The front door of a benchtop slide stainer, 919.5 mm wide, 145 mm high and hinged along its bottom, needs a part behind its top edge that forms the back of a finger groove and gives two magnetic catches something to pull on. Measured from the door's outer face, top edge and left end, the door sheet is 1.52 mm thick and its end folds take up 3.1 mm at each end; the catches stop the door 17.5 mm behind the outer face, with 6 mm magnets of 8 N each centred 6 mm above the top edge, 7 and 834 mm from the left; fixed parts begin 18 mm above the edge, and the hinge axis lies 2.5 mm behind and 147.5 mm below. Fingertips need at least 12 mm behind the door sheet and below its edge, the front must stay free of screws, and 200 are needed a year.

Magnets must pull on this part, so it is steel, laser-cut and folded from 1.52 mm sheet and powder-coated.

Two folds give a stepped section. The lower leg, 18 mm high, lies flat on the inside of the door. A shelf then steps back, and the upper leg rises behind the door's edge. That leaves a groove 14.5 mm wide behind the door sheet and 14 mm deep below its edge, enough to hook fingertips over.

The rear face of the upper leg is 17.5 mm behind the door's front, where it meets the catches. It ends 14.5 mm above the door's edge, so it covers both magnets. As the door starts to swing, that end rises another 0.7 mm and still clears the parts above by about 3 mm.

At 912.5 mm long, the strip stops 3.5 mm short of each door end, clear of the folds. The lower leg is bonded, which keeps the front plain: 16 N on about 15 x 912 mm is 0.001 MPa on average. The bond's upper edge near each magnet bears far more, since the magnets pull about 30.5 mm above the middle of the bond and pry at it as the door is opened. If only 50 mm of strip carries each magnet's 8 N, that is 8 x 30.5 / (50 x 15² / 6) + 8 / (50 x 15) = 0.14 MPa, still well below the 0.5 MPa or so that even acrylic foam tape holds for a moment.

The model, in build123d:

```python
"""Grip strip, drawn in its place on the stainer: the door's left end is at x = 56, its outer face at y = 0 and its top edge at z = 210."""

from build123d import *

T = 1.52
LEFT = 55
SILL = 229
DOOR_TOP = 210
DOOR_END = 976


def strip(plane, points, length, t=T, radii=()):
    """Folded sheet on the left of a line of points. Inside radii are one thickness, unless radii gives the line's own."""
    left = [(b[0] - a[0]) * (c[1] - b[1]) > (b[1] - a[1]) * (c[0] - b[0]) for a, b, c in zip(points, points[1:], points[2:])]
    with BuildSketch(plane) as section:
        with BuildLine():
            FilletPolyline(*points, radius=[*radii, *[t + t * turn for turn in left[len(radii):]]])
            offset(amount=t, side=Side.LEFT)
        make_face()
    add(Solid.extrude(section.sketch.face(), plane.z_dir * length))


with BuildPart() as p:
    strip(Plane.YZ.offset(LEFT + 4.5), [(16, SILL - 4.5), (16, DOOR_TOP - 14), (T, DOOR_TOP - 14), (T, DOOR_TOP - 32)], DOOR_END - LEFT - 8.5)

result = p.part
```
